Everything that a prosthetic hand carries passes through this forearm shell. Worst case: 111 N toward -y at x = 340 mm, z = 0. Datum: elbow axis; x toward the hand, y forward, z outward.

At the wrist it holds a metal collar 45.3 mm across, x = 209.5 to 248.5, with a 50 mm flange beyond and M3 threads at x = 232.5, at 60°, 180° and 300° from +y toward +z. The load must reach a metal frame that ends at x = 122. There the frame is 3.7 mm thick (z -15.7 to -12), with its front edge at y = 20.

A 28 mm motor lies parallel to z at (100.6, 7.7), z -12 to 23. A separate rear shell closes the back up to x = 167, at y = -4. Its 2.9 mm tapping screws come at x = 55 and 114, z = ±26.5, and reach 11 mm into this shell. It is itself screwed to the frame's back edge at x = 46 and 76.

Round the elbow axis lie the frame's 59.8 mm ring (z -15.7 to -11.1), the gears and their housing, up to 61.4 mm across (z -11.1 to 4.5) and then 50.4 mm (z 4.5 to 25.8), and a 48 mm trunnion (z -25.5 to -15.7). Between ring and motor the frame's front edge is at y = 7.5, and a 6 mm belt runs beside it, z -22.2 to -16.2. The elbow's covers end in round caps, up to 59 mm across, outside z = ±24.5.

With the elbow fully bent, the upper arm's 74 mm clamp and the neck below it dip in to about y = 13 between x = 40 and 58. Leads must pass from elbow to wrist. 50 a year, worn daily.

The load starts at a round collar and must end on a thin metal edge, so the shell is a tube at one end and a stiffened half shell at the other. That shape, with ribs inside, suits powder printing in PA12 at this volume.

Beyond x = 167 the tube is closed, with a 1.8 mm wall. At x = 170 it sees 111 × 0.17 = 18.9 N m over about 4,600 mm³, or 4 MPa. A 45.5 mm bore takes the collar, held by three countersunk screws.

Near x = 118 a 5 mm bulkhead ends in a shoe. Its slot holds the frame's edge sideways, with 0.15 mm on each side, and the slot's floor pushes on that edge. A push alone carries no moment: the rear shell's screws at x = 55 pull against it. About the frame's end that is 111 × 0.218 = 24.2 N m over 67 mm, or 361 N on two screws, and the floor pushes with 111 + 361 = 472 N. It does so at z = -13.9, off the middle, so the screw on that side takes the most: 361 / 2 + 472 × 13.9 / 53 = 304 N, if those at x = 114 give no help. Over 8 mm of full thread the PA12 shears at 304 / (π × 2.9 × 8) = 4.2 MPa, which it bears easily. The middle stays open for the leads.

Printing strays by up to 0.3 mm, more than the play in slot and bore and at the ribs round gear housing and trunnion, so all are tried on their mates, dressed where they are tight and shimmed where they are loose.

An open half shell is weakest along its edges, so the wall there thickens to about 7 mm at x = 80. The worst place is just short of x = 167: without the rear shell's help, x = 165 sees 111 × 0.175 = 19.4 N m over about 1,700 mm³, or 11 MPa. Printed PA12 breaks at some 45 MPa. Four webbed bosses with 2.3 mm holes take the rear shell's tapping screws.

The front is scooped out where the clamp arrives.

The model, in build123d:

```python
"""Front shell."""

import math
from functools import cache
from build123d import *

FLEX_RANGE = (-5, 135)
AXIS_DOWN, AXIS_FORE = 51, 7  # the elbow axis below the clamp and in front of the upper arm's axis
FOREARM_L = 250
UP = (Align.CENTER, Align.CENTER, Align.MIN)
CUT = Mode.SUBTRACT
ALONG_X = Location(Plane.YZ)  # lays a piece's z along the limb, with its x forward


def section(x, y0, y1, z0, z1, back, front, mid):
    """The outline across X, widest at y = mid. back, front: 2 is an ellipse, 4 is nearly square."""
    points = []
    for k in range(32):
        c, s = math.cos(k * math.pi / 16 + 3.5), math.sin(k * math.pi / 16 + 3.5)
        n, reach = (front, y1 - mid) if c > 0 else (back, mid - y0)
        r = (abs(c) ** n + abs(s) ** n) ** (-1 / n)
        points.append(Vector(x, mid + reach * r * c, (z0 + z1) / 2 + (z1 - z0) / 2 * r * s))
    return Wire([Edge.make_spline(points, periodic=True, parameters=list(range(33)))])


def dome(row, depth):
    """Rows that close an end over that depth."""
    x, y0, y1, z0, z1, back, front, mid = row
    z = (z0 + z1) / 2
    return [(x + depth * (1 - math.sqrt(1 - f * f)), mid + (y0 - mid) * f, mid + (y1 - mid) * f, z + (z0 - z) * f, z + (z1 - z) * f, back, front, mid) for f in (0.15, 0.3, 0.45, 0.6, 0.75, 0.87, 0.95, 1)]


def even(rows, count=24):
    """Rows at even steps, on curves that pass through the given ones and never overshoot them."""
    steps = [math.hypot(b[0] - a[0], max(abs(v - u) for u, v in zip(a[1:5], b[1:5]))) for a, b in zip(rows, rows[1:])]
    rates = [[(v - u) / h for u, v in zip(a, b)] for a, b, h in zip(rows, rows[1:], steps)]
    slopes = [rates[0], *([2 * p * q / (p + q) if p * q > 0 else 0 for p, q in zip(a, b)] for a, b in zip(rates, rates[1:])), rates[-1]]
    out = []
    for i in range(count):
        s, k = i * sum(steps) / (count - 1), 0
        while k < len(steps) - 1 and s > steps[k]:
            s, k = s - steps[k], k + 1
        t, h = s / steps[k], steps[k]
        out.append([(1 + 2 * t) * (1 - t) ** 2 * a + t * (1 - t) ** 2 * h * p + t * t * (3 - 2 * t) * b + t * t * (t - 1) * h * q for a, b, p, q in zip(rows[k], rows[k + 1], slopes[k], slopes[k + 1])])
    return out


@cache
def body(rows, wall=0.0, start=0, end=0, at=(0, 0, 0, 0), count=24):
    """A smooth solid through rows (x, y0, y1, z0, z1, back, front, mid), or the room inside that wall.
    start, end: the depth of a dome there; an end without one stays open. at: (x, y, z, turn about z)."""
    rows = [(*r[:5], *(r[5:7] or (2, 2)), r[7] if len(r) > 7 else (r[1] + r[2]) / 2) for r in rows]
    near = [(rows[max(k - 1, 0)], rows[min(k + 1, len(rows) - 1)]) for k in range(len(rows))]
    rows = [(r[0], *(r[i] + wall * math.hypot(1, (b[i] - a[i]) / (b[0] - a[0])) * (1 if i % 2 else -1) for i in range(1, 5)), *r[5:]) for r, (a, b) in zip(rows, near)]
    for way, depth in ((1, start), (-1, end)):
        first, *rest = rows[::way]
        first = (first[0] + way * (wall if depth else -abs(wall) / 2), *first[1:])
        rows = ((dome(first, way * (depth - wall)) if depth else [first]) + rest)[::way]
    return Pos(*at[:3]) * Rot(0, 0, at[3]) * Solid.make_loft([section(*r) for r in even(rows, count)])


def outline(points):
    """A face through corners (x, y) or (x, y, corner radius)."""
    face = Face(Wire.make_polygon([p[:2] for p in points]))
    for p in (p for p in points if len(p) > 2):
        face = face.fillet_2d(p[2], [min(face.vertices(), key=lambda v: math.hypot(v.X - p[0], v.Y - p[1]))])
    return face if face.normal_at().Z > 0 else -face


def slab(points, low, high, plane=Plane.XY, mode=Mode.ADD):
    """Extrudes an outline between two heights into the piece being built."""
    return extrude(plane.offset(low) * (outline(points) if isinstance(points, list) else points), amount=high - low, dir=plane.z_dir, mode=mode)


def polar(radius, angle):
    return radius * math.cos(math.radians(angle)), radius * math.sin(math.radians(angle))


def beside(point, radius, angle):
    return tuple(a + b for a, b in zip(point, polar(radius, angle)))


def facing(origin, z_dir, x_dir=(1, 0, 0)):
    return Plane(origin=origin, x_dir=x_dir, z_dir=z_dir)


def radial(angle, radius, z):
    """Looks out from the axis."""
    return facing((*polar(radius, angle), z), (*polar(1, angle), 0), (0, 0, 1))


def rods(d, low, high, spots=((0, 0),), plane=Plane.XY, mode=Mode.ADD):
    """Round bosses between two heights."""
    with BuildSketch(mode=Mode.PRIVATE) as rounds:
        with Locations(*spots):
            Circle(d / 2)
    return slab(rounds.sketch, low, high, plane, mode)


def holes(d, low, high, spots=((0, 0),), plane=Plane.XY):
    return rods(d, low, high, spots, plane, CUT)


def block(x0, x1, y0, y1, r=0):
    return [(x, y, r) if r else (x, y) for x, y in ((x0, y0), (x1, y0), (x1, y1), (x0, y1))]


def brick(x0, x1, y0, y1, z0, z1):
    return Solid.make_box(x1 - x0, y1 - y0, z1 - z0, Plane((x0, y0, z0)))


def slot(a, b, width):
    """A face with round ends about two points."""
    with BuildSketch(mode=Mode.PRIVATE) as shape:
        SlotCenterPoint(((a[0] + b[0]) / 2, (a[1] + b[1]) / 2), b, width)
    return shape.sketch


CLEAR = {1.6: 1.7, 2: 2.4, 2.5: 2.9, 3: 3.4, 4: 4.5, 5: 5.5}


def drilled(profile, spots, plane):
    """Cuts a turned shape, which hangs below the plane, at each spot."""
    tool = Solid.revolve(Plane.XZ * outline(profile), 360, Axis.Z)
    return add([plane * (Pos(*spot) * tool) for spot in spots], mode=CUT)


def sunk(d, depth, spots, plane):
    """Clearance holes with the countersink of ISO 10642."""
    head, r = 1.12 * d, CLEAR[d] / 2
    return drilled([(0, 0), (head, 0), (r, r - head), (r, -depth), (0, -depth)], spots, plane)


@cache
def make_sleeve(bore, outside, length, edge=0.0):
    with BuildPart() as sleeve:
        Cylinder(outside / 2, length, align=UP)
        if edge:
            chamfer(sleeve.edges().filter_by(GeomType.CIRCLE), edge)
        Hole(bore / 2)
    return sleeve.part


NECK = ((0, -37, 37, -37, 37), (3, -37, 36.8, -37, 37), (8, -37, 32, -37, 37, 2, 2.1, 0), (15, -36.8, 26, -36.8, 36.8, 2, 2.4, 0), (26, -36, 25, -36.4, 36.4, 2, 2.8, 2), (38, -33, 25, -36, 36, 2.1, 3, 5), (52, -22, 25, -35, 35, 2.4, 3, 7))
DRUM_R, DRUM_EDGE_R, DRUM_W = 33, 30, 24  # the forearm's drum: in the middle, at its edges, half its width
FORE = ((0, -32, 4, -26, 26, 3, 3, -10), (18, -33.5, 12, -32, 32, 3.6, 4, -10), (36, -34.5, 16, -35, 35, 4.2, 4, -10), (60, -34.5, 20, -36, 36, 4.4, 3.4, -10), (85, -34.5, 28, -36, 36, 4.4, 2.7, -10), (112, -34.5, 34, -35.5, 35.5, 4.4, 2.3, -10),
        (135, -33.5, 32, -34, 34, 3.9, 2.2, -8), (160, -30.5, 28.5, -30.5, 30.5, 2.4, 2.1, -3), (185, -28.5, 27.5, -28, 28, 2, 2, 0), (215, -26, 26, -26, 26), (FOREARM_L, -25, 25, -25, 25))


@cache
def drum(wall=0.0):
    with BuildPart() as barrel:
        with BuildSketch(Plane.XZ):
            with BuildLine():
                r, w = DRUM_EDGE_R - wall, DRUM_W + wall
                ThreePointArc((r, -w), (DRUM_R - wall, 0), (r, w))
                Polyline((r, w), (0, w), (0, -w), (r, -w))
            make_face()
        revolve(axis=Axis.Z)
    return barrel.part


SIDE = facing((0, 0, 0), (0, -1, 0))  # x and z of a piece, seen from behind
CLAMP_L = 9.5
COVER_FRONT = 13
COVER_REAR = 34
ON_AXIS = Pos(AXIS_DOWN, AXIS_FORE, 0)


def neck_window(grow, half):
    return Solid.extrude(Plane.XY.offset(-half) * outline([(COVER_FRONT - grow, 60), (COVER_FRONT - grow, 0), (COVER_REAR - grow, 0), (COVER_REAR - grow, -60), (100, -60), (100, 60)]), (0, 0, 2 * half))


SPLINE_T = 6.5
SPLINE_Z = -4.6
SPLINE_LOW = SPLINE_Z - SPLINE_T
BELT_W = 6
BELT_Z = -22.2
MOTOR_Z = -12
HOUSING_SHOULDER = 4.5
HOUSING_D = 50.4
OUTPUT_Z = 18.8
FRAME_LOW = -15.7
FRAME_TOP = -7
FRAME_R = 29.9
FRAME_EDGE = 7.5
FRAME_FRONT = 20
FRAME_END = 122
FRAME_SCREWS = [(x, (FRAME_LOW + FRAME_TOP) / 2) for x in (46, 76)]
TRUNNION_R = 24
FORE_T, SEAM_Y, SEAM_END, SEAM_GAP = 1.8, -4, 167, 0.15
MOUNT_MARK = (46, 3.4)
PIP_D = 0.9
PIP_R = 0.9
SHELL_SCREWS = [(x, z) for x in (55, 114) for z in (-26.5, 26.5)]
BULKHEAD_X = (115.5, 120.5)
BULKHEAD_Y = 18
SHOE_X = (110.5, FRAME_END)
FORK_T = 3
STRINGER, STRINGER_Y = [(58, 33), (80, 29), (135, 27), (165, 24), (185, 24), (203, 25.5), (203, 50), (58, 50)], (-8, 3)  # the front shell is thicker along the seam
WRIST_BORE, COLLAR_L, COLLAR_LIP, COLLAR_SCREWS, COLLAR_SCREW_AT = 45.5, 40.5, 1.5, (60, 180, 300), (25.3, -17.5)
FLEXED = Rot(0, 0, -FLEX_RANGE[1] - 1.5) * ON_AXIS.inverse()  # the elbow's neck as the forearm meets it, just past the stop


@cache
def forearm_skin(wall=0.0):
    """The forearm with its drum, notched for the caps and scooped for the neck and the clamp."""
    neck = (body(NECK, -0.7 - wall) - neck_window(-0.7 - wall, DRUM_W - wall - 0.2)) & brick(-5, 44, 2, 60, -60, 60)
    rim = (Plane.YZ * (Face(Wire.make_circle(NECK[0][2] + 1 + wall)) & outline(block(24, 50, -50, 50)))).face()  # sweeps in ahead of the neck
    with BuildPart() as skin:
        add(body(FORE, wall))
        add(FLEXED * neck, mode=CUT)
        add(Solid.revolve(FLEXED * rim, 12, Axis.Z), mode=CUT)
        add(FLEXED * Solid.extrude(rim, (-2 * CLAMP_L, 0, 0)), mode=CUT)
        for side in (1, -1):
            holes(2 * (DRUM_EDGE_R + 0.4 + wall), DRUM_W - wall, 50, plane=facing((0, 0, 0), (0, 0, side)))
        add(drum(wall))
    return skin.part


def rear_region(grow):
    return Solid.extrude(Plane.XY.offset(-60) * outline([(-60, SEAM_Y + grow), (SEAM_END + grow, SEAM_Y + grow, 5 + grow), (SEAM_END + grow, -60), (-60, -60)]), (0, 0, 120))


def drum_ribs(low):
    """Makes room for the frame's ring, and leaves ribs that bear on the gear housing and the trunnion and take the side loads."""
    rods(2 * FRAME_R + 0.6, FRAME_LOW - 0.1, SPLINE_LOW)
    for d, z in ((HOUSING_D, HOUSING_SHOULDER + 0.1), (HOUSING_D, OUTPUT_Z - 1), (2 * TRUNNION_R, FRAME_LOW - 2.6)):
        add(Pos(0, 0, z) * make_sleeve(d + 0.3, 2 * DRUM_R, 2.5) & brick(-50, 10, low, low + 2 * DRUM_R, -30, 30), mode=CUT)


@cache
def make_front_shell():
    room, skin = forearm_skin(FORE_T), forearm_skin() - rear_region(SEAM_GAP)
    scoop = max(point.Y for point, _ in skin.solid().find_intersection_points(Axis((MOUNT_MARK[0], 0, 0), (0, 1, 0))))
    with BuildPart() as inside:
        add(room)
        drum_ribs(0)
        for x, z in SHELL_SCREWS:  # bosses, webbed to the wall
            slab(slot((x, z), (x, 1.5 * z), 6.4), -50, 10, SIDE, CUT)
        slab(block(FRAME_SCREWS[1][0] - 3, FRAME_SCREWS[1][0], FRAME_EDGE + 0.1, 50), FRAME_LOW, 30, mode=CUT)  # rib that bears on the frame
        slab([(50, -50), (50, 50), (SEAM_Y, 50), (SEAM_Y, 25.5), (BULKHEAD_Y, 25.5, 5), (BULKHEAD_Y, -23.5, 4), (SEAM_Y, -23.5), (SEAM_Y, -50)], *BULKHEAD_X, Plane.YZ, CUT)
        slab(block(*SHOE_X, FRAME_FRONT, 50), FRAME_LOW - FORK_T, MOTOR_Z + FORK_T, mode=CUT)
        for side in (1, -1):
            slab([(x, side * z) for x, z in STRINGER], -STRINGER_Y[1], -STRINGER_Y[0], SIDE, CUT)
        slab(block(FOREARM_L - COLLAR_L - 3, 300, -40, 40), -40, 40, mode=CUT)
    with BuildPart() as shell:
        add(skin)
        add(inside.part, mode=CUT)
        slab([(FRAME_FRONT, FRAME_LOW - 0.15), (FRAME_FRONT, MOTOR_Z + 0.15), (BULKHEAD_Y - 1, MOTOR_Z + 0.5), (BULKHEAD_Y - 1, FRAME_LOW - 0.5)], *SHOE_X, Plane.YZ, CUT)
        rods(6.4, -SEAM_Y - 1, -SEAM_Y, SHELL_SCREWS, SIDE)
        holes(2.3, -SEAM_Y - 12, -SEAM_Y, SHELL_SCREWS, SIDE)
        slab(block(22, 48, 5, 10.6), BELT_Z - 0.4, BELT_Z + BELT_W + 0.4, mode=CUT)  # room for the belt
        holes(MOUNT_MARK[1], -scoop - 2, 0.5 - scoop, [(MOUNT_MARK[0], 0)], SIDE)  # dimple in the scoop, with three pips
        rods(PIP_D, -scoop - 0.1, 0.6 - scoop, [beside((MOUNT_MARK[0], 0), PIP_R, a) for a in (0, 120, 240)], SIDE)
        holes(WRIST_BORE, FOREARM_L - COLLAR_L - 4, FOREARM_L, plane=Plane.YZ)
        slab(block(FOREARM_L - COLLAR_LIP, 300, -40, 40), -40, 40, mode=CUT)
        for angle in COLLAR_SCREWS:  # the hand's silicone glove covers the heads
            seat = Plane(Pos(FOREARM_L, 0, 0) * ALONG_X * Location(radial(angle, *COLLAR_SCREW_AT)))
            sunk(3, 4, [(0, 0)], seat)
            holes(2.24 * 3, 0, 2, plane=seat)
    return shell.part


result = make_front_shell()
```
